- Upper wishbone of a light electric car's suspension; it guides the top of the wheel carrier and carries no spring.
- Datum: the pivot axis, at the arm's middle.
- Two pressed-in bushes on that axis, 36 outside and 38 long, their middles 110 to each side.
- Ball joint 200.4 out from the axis: body 42 across, stud pointing down. Its flange comes from above and has two M8 screws, 60 apart parallel to the axis.
- The arm swings from 5 degrees above level to 24 below.
- A coil spring 80 across passes through the arm. At full droop its axis crosses the arm's plane 59 from the pivot axis and 12 off the middle, leaning 46 degrees from square, with its lower end toward the ball joint.
- Load: 2.1 kN at the ball, parallel to the pivot axis, under full braking.
- Stones, rain, road salt.
- 80 a year.

The spring decides the shape: the arm has to be an open A with two legs round it. Milling that from a block wastes most of the metal, and a welded one needs a jig and straightening. At 80 a year a sand-casting pattern pays, so I use A356.

The parting runs through the middle plane, with 3 degrees of draft both ways. Only the bush bores, the ball joint's seat and the holes are machined. A 6.6 mm hole through each leg locates the casting in its fixture.

The legs are 28 to 31 mm wide and taper from 44 mm high near the pivots to 17 mm near the ball. They bow out by up to 8 mm at 0.6 of their length, where the leaning spring comes closest.

The braking load puts about 2.2 kN along each leg. With the bending from the bow that is about 13 MPa, which leaves room for casting flaws. The eyes keep 8 mm of wall round the bushes.

The model, in CadQuery:

```python
"""Upper arm."""

from math import hypot, radians, tan
import cadquery as cq

PIVOT_X, UPPER_PIVOT_Z = 332, 476
UPPER_BALL = (530, 445)
UPPER_L = round(hypot(UPPER_BALL[0] - PIVOT_X, UPPER_BALL[1] - UPPER_PIVOT_Z), 3)
EYE_Y = 110
EYE_R = 26
EYE_W = 38
BUSH_D = 36
ARM_DRAFT, PAD_UNDER, PAD_OVER, PAD = 3, 14, 9, [(-46, 50), (14, 43), (32, 18)]  # PAD: half the outline round the ball joint
ARM_LEGS = [(0, EYE_Y, 28, 22), (0.2, 105, 28, 21), (0.4, 80, 31, 18), (0.6, 50, 31, 14), (0.76, 33, 31, 12), (0.9, 22, 30, 8.5)]  # share of the length, middle, width, half height
UPPER_BOW = {0.4: 2, 0.6: 8}  # at these shares the upper arm's legs stand further out, round the spring at full droop
FIXTURE_HOLE = 6.6  # through each leg at its second section
JOINT_D = 42
JOINT_SCREWS = 60
BUSH_SEAT = BUSH_D - 0.08
JOINT_SEAT = JOINT_D + 0.2
LEAN = tan(radians(ARM_DRAFT))


def leg_section(x, y, width, high):
    """A leg's outline across x, widest at the parting, with its four outer corners rounded."""
    half, top = width / 2, width / 2 - high * LEAN
    points = [(half, 0), (top, high), (-top, high), (-half, 0), (-top, -high), (top, -high)]
    wire = cq.Wire.makePolygon([(x, y + py, pz) for py, pz in points], close=True)
    return wire.fillet2D(6, [v for v in wire.Vertices() if abs(v.Z) > 1])


def make_leg(length, side):
    sections = [
        leg_section(share * length, side * (middle + UPPER_BOW.get(share, 0)), width, high)
        for share, middle, width, high in ARM_LEGS
    ]
    return cq.Workplane(obj=cq.Solid.makeLoft(sections))


def make_eye(side):
    tall, half = EYE_R + 1, EYE_W / 2
    end = half - tall * LEAN
    drafted = (
        cq.Workplane("YZ", origin=(-tall, side * EYE_Y, 0))
        .polyline([(end, -tall), (half, 0), (end, tall), (-end, tall), (-half, 0), (-end, -tall)])
        .close()
        .extrude(2 * tall)
    )
    return (
        cq.Workplane("XZ", origin=(0, side * EYE_Y, 0))
        .circle(EYE_R)
        .extrude(EYE_W, both=True)
        .intersect(drafted)
    )


def arm_casting(length):
    """A wishbone as cast: it swings about y, the parting is z = 0, and the ball stud points to +z."""
    arm = make_leg(length, 1).union(make_eye(1)).union(make_leg(length, -1)).union(make_eye(-1))
    pad = [(length + x, -y) for x, y in PAD] + [(length + x, y) for x, y in reversed(PAD)]
    outline = cq.Sketch().polygon([*pad, pad[0]]).vertices().fillet(14)
    over = cq.Workplane("XY").placeSketch(outline).extrude(PAD_OVER, taper=ARM_DRAFT)
    under = cq.Workplane("XY").placeSketch(outline).extrude(PAD_UNDER, taper=ARM_DRAFT).mirror("XY")
    return arm.union(over).union(under)


def arm_machining(arm, length):
    share, middle, *_ = ARM_LEGS[1]
    bush = cq.Workplane("XZ").circle(BUSH_SEAT / 2).extrude(2 * EYE_Y, both=True)
    joint = (
        cq.Workplane("XY", origin=(length, 0, -PAD_UNDER))
        .circle(JOINT_SEAT / 2)
        .extrude(PAD_UNDER + PAD_OVER)
    )
    screws = (
        cq.Workplane("XY", origin=(length, 0, -PAD_UNDER))
        .pushPoints([(0, -JOINT_SCREWS / 2), (0, JOINT_SCREWS / 2)])
        .circle(8 / 2)
        .extrude(PAD_UNDER + PAD_OVER)
    )
    fixture = (
        cq.Workplane("XY")
        .pushPoints([(share * length, -middle), (share * length, middle)])
        .circle(FIXTURE_HOLE / 2)
        .extrude(EYE_R, both=True)
    )
    return arm.cut(bush).cut(joint).cut(screws).cut(fixture)


def make_upper_arm():
    return arm_machining(arm_casting(UPPER_L), UPPER_L)


result = make_upper_arm()
```
